- Separates a toaster's controls from its hot chamber, closes the chamber's top and ties it to the base.
- Datum: x from the centreline, y from the case's front, z from the counter.
- Chamber end walls: top flanges at z 214, screws at x ±42, y 107 and 265. The front flange starts at y 102.
- Loose leads hang ahead of y 85.
- Base: top at z 22.8, M4 screws from below at x ±74.5, y 90, into weld nuts on top of this part's foot.
- Cover: underside at z 222.2, lowered from above. Its two slots, centred at x ±42, y 186, are 132 long. Their long edges carry collars 42.6 wide overall and 129 long, reaching down to z 212.
- Hot air must not leak from the slots into the case.
- Leads pass in 12 mm bushes at x ±69, z 38.
- The chamber is 161 wide.
- 3,000 a year.

Wall and roof could be two pieces, but a single sheet folded at the top saves a joint and braces the chamber against the base. It is 0.8 mm stainless 430, laser cut and folded, and 162.6 mm wide, so it covers the chamber.

The upright stands at y 97, between the loose leads and the chamber's front flange. A 13 mm foot turns forward at the bottom to its two screws.

The roof has a window for each slot, 44.2 mm wide. The cover's collars drop 2 mm below the roof's underside with 0.8 mm to spare on each side, so they find their place without forcing. The collars shield only the long sides. At the ends, lips folded up from the roof rise 7.4 mm above its underside and stop 0.8 mm below the cover. Small gaps remain above the lips and at the corners. The largest gap is the play beside the collars: 0.8 mm along 129 mm on each long side, 413 mm² for both slots. Sheet metal alone would therefore let hot air into the case. So a soft 10 mm glass-fibre cord, about 400 mm long, runs round each window, outside the collars and lips. The cover squeezes it by 2.6 mm, to the 7.4 mm between roof and cover, and so it closes all these gaps.

The cords are laid once the roof's screws are in, with their ends butted, and stove-rope cement holds them. They must nowhere lie over the windows' edges, because the collars pass them on the way down with only 0.8 mm to spare, and would catch a cord that overhangs. The collars reach 10.2 mm below the cover's underside, so they are in the windows before the cover meets the 10 mm cords and spreads them. The screws' heads, 5.5 mm wide and 2.4 mm high, begin 8.65 mm from the lips, and the cords bed 1.35 mm over their edges. The program draws the cords squeezed, and in one body with the roof that they are cemented to. The sheet is cut and folded to the shape that the program has before it adds them.

The bush holes are 12.5 mm.

CAD program (CadQuery, mm):

```python
"""Partition. It shades the control bay, braces the chamber on the base and runs on over it as its roof."""

import cadquery as cq

T = 0.8
BEND_R = 1
RELIEF = 1.5
NOTCH = T + BEND_R + RELIEF / 2  # a corner notch reaches past the bend
M3_CLEAR = 3.4
M4_CLEAR = 4.5
HEIGHT = 223
FOOT_H = 22
FLOOR = FOOT_H + T
SLOT_XS, SLOT_W, SLOT_Y, SLOT_L = (-42, 42), 41, 186, 132
WING_X = 74.5
WING_SCREW_Y = 90
CHAMBER_W = 161
CHAMBER_L = 144
CHAMBER_TOP = 214
FLANGE_HOLE = 7
PARTITION_Y, PARTITION_FOOT, ROOF_PLAY = 97, 13, 0.8
BUSH_X = 69
BUSH_Z = 38
BUSH_D = 12
CORD_D = 10
HEAD_D, HEAD_H = 5.5, 2.4  # the roof screws' heads
RIVET_Y = CHAMBER_L / 2 + FLANGE_HOLE
WING_SCREWS = [(side * WING_X, WING_SCREW_Y) for side in (-1, 1)]
ROOF_SCREWS = [(x, SLOT_Y + end * RIVET_Y) for end in (-1, 1) for x in SLOT_XS]

OUTER_R = BEND_R + T
back, half, end = PARTITION_Y + T, SLOT_W / 2 + T + ROOF_PLAY, SLOT_L / 2 + ROOF_PLAY
roof_end = SLOT_Y + RIVET_Y + 4
lip_h = HEIGHT - T - ROOF_PLAY - CHAMBER_TOP

lip = (
    cq.Workplane("YZ")
    .moveTo(end + NOTCH, 0)
    .lineTo(end + OUTER_R, 0)
    .tangentArcPoint((-OUTER_R, OUTER_R))
    .lineTo(end, lip_h)
    .lineTo(end + T, lip_h)
    .lineTo(end + T, OUTER_R)
    .tangentArcPoint((BEND_R, -BEND_R))
    .lineTo(end + NOTCH, T)
    .close()
    .extrude(half - T, both=True)
)

partition = (
    cq.Workplane("YZ")
    .moveTo(roof_end, CHAMBER_TOP)
    .lineTo(back + BEND_R, CHAMBER_TOP)
    .tangentArcPoint((-BEND_R, -BEND_R))
    .lineTo(back, FLOOR + OUTER_R)
    .tangentArcPoint((-OUTER_R, -OUTER_R))
    .lineTo(back - PARTITION_FOOT, FLOOR)
    .lineTo(back - PARTITION_FOOT, FLOOR + T)
    .lineTo(PARTITION_Y - BEND_R, FLOOR + T)
    .tangentArcPoint((BEND_R, BEND_R))
    .lineTo(PARTITION_Y, CHAMBER_TOP - BEND_R)
    .tangentArcPoint((OUTER_R, OUTER_R))
    .lineTo(roof_end, CHAMBER_TOP + T)
    .close()
    .extrude(CHAMBER_W / 2 + T, both=True)
)

# the cover's collars locate in these windows, and lips close their ends
partition = (
    partition.copyWorkplane(cq.Workplane("XY", origin=(0, 0, CHAMBER_TOP)))
    .pushPoints([(x, SLOT_Y) for x in SLOT_XS])
    .rect(2 * half, 2 * (end + NOTCH))
    .cutBlind(T)
)
for x in SLOT_XS:
    for angle in (0, 180):
        partition = partition.union(
            lip.rotate((0, 0, 0), (0, 0, 1), angle).translate((x, SLOT_Y, CHAMBER_TOP))
        )

partition = (
    partition.copyWorkplane(cq.Workplane("XZ", origin=(0, back, 0)))
    .pushPoints([(-BUSH_X, BUSH_Z), (BUSH_X, BUSH_Z)])
    .circle(BUSH_D / 2 + 0.25)
    .cutBlind(T)
    .copyWorkplane(cq.Workplane("XY", origin=(0, 0, CHAMBER_TOP)))
    .pushPoints(ROOF_SCREWS)
    .circle(M3_CLEAR / 2)
    .cutBlind(T)
    .copyWorkplane(cq.Workplane("XY", origin=(0, 0, FLOOR)))
    .pushPoints(WING_SCREWS)
    .circle(M4_CLEAR / 2)
    .cutBlind(T)
)

# the sheet ends here; a soft glass-fibre cord, cemented on round each window, seals it
# it is drawn as the cover squeezes it, and beds over the screws' heads
heads = (
    cq.Workplane("XY", origin=(0, 0, CHAMBER_TOP + T))
    .pushPoints(ROOF_SCREWS)
    .circle(HEAD_D / 2)
    .extrude(HEAD_H)
)
for x in SLOT_XS:
    cord = (
        cq.Workplane("XY", origin=(x, SLOT_Y, CHAMBER_TOP + T))
        .rect(2 * (half + CORD_D), 2 * (end + T + CORD_D))
        .rect(2 * half, 2 * (end + NOTCH))  # clear of the lips' bends
        .extrude(HEIGHT - CHAMBER_TOP - 2 * T)
        .cut(heads)
    )
    partition = partition.union(cord)

result = partition
```
